Fingers must not reach a belt drive from below, and this part is the underside of its removable guard. Take x from the axis of a 571.5 mm drum toward the motor, and heights from the top of the end plate of the motor's bracket. The bracket is 266.7 mm wide and ends in a plate from x = 363.3 to 376, on which the part rests. One side of the bracket rises 67 mm above that plate, and a shelf 26 mm below the plate's top shuts the bracket under the belts. The motor's 28.6 mm shaft stands upright at x = 490.3. A 3 mm guard wall stands on the part's rim; its inner face is a 92 mm radius about x = 483, with straight flanks that run on to touch the drum. The guard slides off along x with the motor in place. A fixed tongue, 76 mm wide, lies 1.6 mm below and reaches to the shaft. The base trembles at 20 Hz. 40 a year are needed.

The guard has to slide past a shaft that stays put, so the floor has a slot that is open toward the drum. It is 36.6 mm wide, 4 mm clear of the shaft on each side, and ends in a half-round about the shaft. The fixed tongue closes it from below, with nearly 20 mm of overlap at each edge.

The outer edge follows the outside of the guard wall, so the wall can be welded all along it. Two arms run back beside the bracket toward the drum and close the gaps there. Past the end of each arm a wedge stays open between drum and wall, 70 mm long and at most 9 mm wide; the belts are over 120 mm from it, beyond a finger's reach.

The cut-out round the bracket ends at x = 366.3, so the floor overlaps the motor plate by almost 10 mm and rests on it. Beside the bracket and round the drum it stands 3 mm clear, so that it doesn't rattle against them.

Mild steel sheet of 3.04 mm matches the wall for welding. The outline is laser-cut in one pass, and the guard is painted whole.

CAD program (build123d, mm):

```python
"""Guard floor. Cut out round drum and bracket, and slotted to pass the motor's shaft"""

import math
from build123d import *

GAUGE_11 = 3.04
PLATE_1_2 = 12.7
ENAMEL = 0.1  # room for the paint under what lies on a painted face
BASE_R = 285.75
BASE_OUT = BASE_R + ENAMEL
BRACKET_HALF = 133.35
BRACKET_X = 376
MOTOR_PLATE_T = PLATE_1_2
CHEEK_X1 = BRACKET_X - MOTOR_PLATE_T
MOTOR_H = 114.3
MOTOR_SHAFT_D = 28.575
MOTOR_X = BRACKET_X + MOTOR_H
GUARD_T, GUARD_NOSE_X, GUARD_NOSE_R = GAUGE_11, 483, 92
GUARD_LEAN = math.degrees(math.asin((BASE_OUT - GUARD_NOSE_R) / GUARD_NOSE_X))
GUARD_FLOOR_FROM = 70
GUARD_GAP = 3  # to drum and bracket
GUARD_SLOT = MOTOR_SHAFT_D + 8


def polar(az, r, z=0.0):
    return (r * math.sin(math.radians(az)), -r * math.cos(math.radians(az)), z)


def guard_outline(out, start):
    """The guard in plan, so far outside its inner face; its flanks are cut square at start."""
    across, along = Vector(polar(GUARD_LEAN, 1)), Vector(polar(GUARD_LEAN + 90, 1))
    touch, end = Vector(GUARD_NOSE_X, 0) + across * (GUARD_NOSE_R + out), across * (BASE_OUT + out) + along * start
    with BuildSketch() as plan:
        with BuildLine():
            Polyline((touch.X, -touch.Y), (end.X, -end.Y), (start / along.X, 0), end, touch)
            ThreePointArc(touch, (GUARD_NOSE_X + GUARD_NOSE_R + out, 0), (touch.X, -touch.Y))
        make_face()
    return plan.sketch


with BuildPart() as floor:
    with BuildSketch():
        add(guard_outline(GUARD_T, GUARD_FLOOR_FROM))
        Circle(BASE_R + GUARD_GAP, mode=Mode.SUBTRACT)
        RectangleRounded(2 * (CHEEK_X1 + GUARD_GAP), 2 * (BRACKET_HALF + GUARD_GAP), GUARD_GAP, mode=Mode.SUBTRACT)
        SlotCenterToCenter(2 * MOTOR_X, GUARD_SLOT, mode=Mode.SUBTRACT)
    extrude(amount=GUARD_T)

result = floor.part
```
